A small tracked robot has a narrow steel hull. This part is its floor and both end walls. Coordinates are x forward from the hull's reference point, y from the centreline and z above the road, in mm.

- Two upright side walls have their inner faces at y = ±162. The part's outer face follows their edge through (x, z) = (−425, 272), (−425, 110), (350, 110), (405, 165) and (405, 272).
- A 14 kg battery, 134 wide and 120 high, slides in from behind on supports that stand on the floor. Its underside is at z = 126, on the centreline.
- The battery's cover takes six M6 screws from outside, at y = ±84 and z = 132, 186 and 240.
- Two M6 threaded rods work through the rear wall at y = ±117, z = 264.
- Spray gets in; water must drain with the nose up or down, through valves for 12 mm holes.
- 60 a year.

The part has to hold a battery, keep spray out and carry eight M6 threads. One strip of 2 mm mild steel, laser cut and folded, does this. Three bends make the rear wall, the floor, the sloping chin and the front wall, so no seam crosses the floor and only the two long edges need welding to the sides. The strip is 324 mm wide to fit between them, and its bends have a 2 mm inside radius.

The battery's opening is 140 × 123 mm, which leaves 3 mm on each side and 1.5 mm above and below. Two millimetres of sheet would hold only two turns of M6 thread. The six cover screws and the two rods therefore get 8.7 mm holes for pressed-in nuts.

Two 12 mm drain holes lie on the centreline at x = −395 and 320, near the two ends of the floor, so water leaves with the nose up or down.

CAD program (FreeCAD, mm):

```python
"""Hull pan."""

import math
import FreeCAD as App
import Part
from FreeCAD import Vector

SIDES = (-1, 1)  # right, left; +x is ahead
CLINCH = {4: (5.4, 7.9, 2), 5: (6.4, 8.7, 2), 6: (8.7, 11, 4)}  # self-clinching nuts: hole, body, height
SPROCKET = (-368, 212)
GEARBOX = 90
LEVER_REACH = 52
HULL_X, HULL_Y, HULL_Z, HULL_CHIN = (-425, 405), 165, (110, 272.4), 55
HULL_SIDE_T = 3
PAN_T = 2
DRAINS, DRAIN = [(-395, 0), (320, 0)], (12, 6)  # hole, bore
MOTOR_Y = HULL_Y - HULL_SIDE_T - GEARBOX / 2
RELEASES = [(side * MOTOR_Y, SPROCKET[1] + LEVER_REACH) for side in SIDES]  # y, z
BATTERY = (600, 134, 120)
BATTERY_Z = 126
BATTERY_PLAY = 1.5
BAY, BAY_Z = (BATTERY[1] + 4 * BATTERY_PLAY, BATTERY[2] + 2 * BATTERY_PLAY), BATTERY_Z + BATTERY[2] / 2
BAY_SCREWS = [(side * 84, BAY_Z + 54 * k) for side in SIDES for k in (-1, 0, 1)]  # y, z


def polar(centre, radius, degrees):
    return centre[0] + radius * math.cos(math.radians(degrees)), centre[1] + radius * math.sin(math.radians(degrees))


def bearing_of(a, b):
    return math.degrees(math.atan2(b[1] - a[1], b[0] - a[0]))


def rounded(points, radius):
    """The edges of a line through points in x and z, with its corners rounded."""
    points = [Vector(x, 0, z) for x, z in points]
    edges, start = [], points[0]
    for a, corner, b in zip(points, points[1:], points[2:]):
        back, ahead = (a - corner).normalize(), (b - corner).normalize()
        half = back.getAngle(ahead) / 2
        first = corner + back * (radius / math.tan(half))
        last = corner + ahead * (radius / math.tan(half))
        middle = corner + (back + ahead).normalize() * (radius / math.sin(half) - radius)
        edges += [Part.LineSegment(start, first).toShape(), Part.Arc(first, middle, last).toShape()]
        start = last
    edges.append(Part.LineSegment(start, points[-1]).toShape())
    return edges


def strip(points, t, radius):
    """The section of folded sheet: its outer line runs through points, and the metal lies on the left, inside the bends."""
    ways = [bearing_of(a, b) for a, b in zip(points, points[1:])]
    turns = [(b - a + 180) % 360 - 180 for a, b in zip(ways, ways[1:])]
    inner = [polar(points[0], t, ways[0] + 90), *(polar(p, t / math.cos(math.radians(turn / 2)), way + 90 + turn / 2) for p, way, turn in zip(points[1:], ways, turns)), polar(points[-1], t, ways[-1] + 90)]
    edges = rounded(points, radius + t)
    edges += rounded([points[-1], inner[-1]], radius)
    edges += rounded(inner[::-1], radius)
    edges += rounded([inner[0], points[0]], radius)
    return Part.Face(Part.Wire(edges))


def hull_line():
    (rear, front), (low, high) = HULL_X, HULL_Z
    return [(rear, high), (rear, low), (front - HULL_CHIN, low), (front, low + HULL_CHIN), (front, high)]


def bay():
    """The battery's opening in the rear wall."""
    width, height = BAY
    opening = Part.makeBox(PAN_T, width, height, Vector(HULL_X[0], -width / 2, BAY_Z - height / 2))
    return opening.makeFillet(4, [e for e in opening.Edges if abs(e.BoundBox.XLength - PAN_T) < 0.01])


half_width = HULL_Y - HULL_SIDE_T
section = strip(hull_line(), PAN_T, PAN_T).translated(Vector(0, -half_width, 0))
pan = section.extrude(Vector(0, 2 * half_width, 0))

cuts = [bay()]
cuts += [Part.makeCylinder(CLINCH[6][0] / 2, PAN_T, Vector(HULL_X[0], y, z), Vector(1, 0, 0)) for y, z in BAY_SCREWS + RELEASES]
cuts += [Part.makeCylinder(DRAIN[0] / 2, PAN_T, Vector(x, y, HULL_Z[0])) for x, y in DRAINS]

result = pan.cut(cuts)
Part.show(result)
```
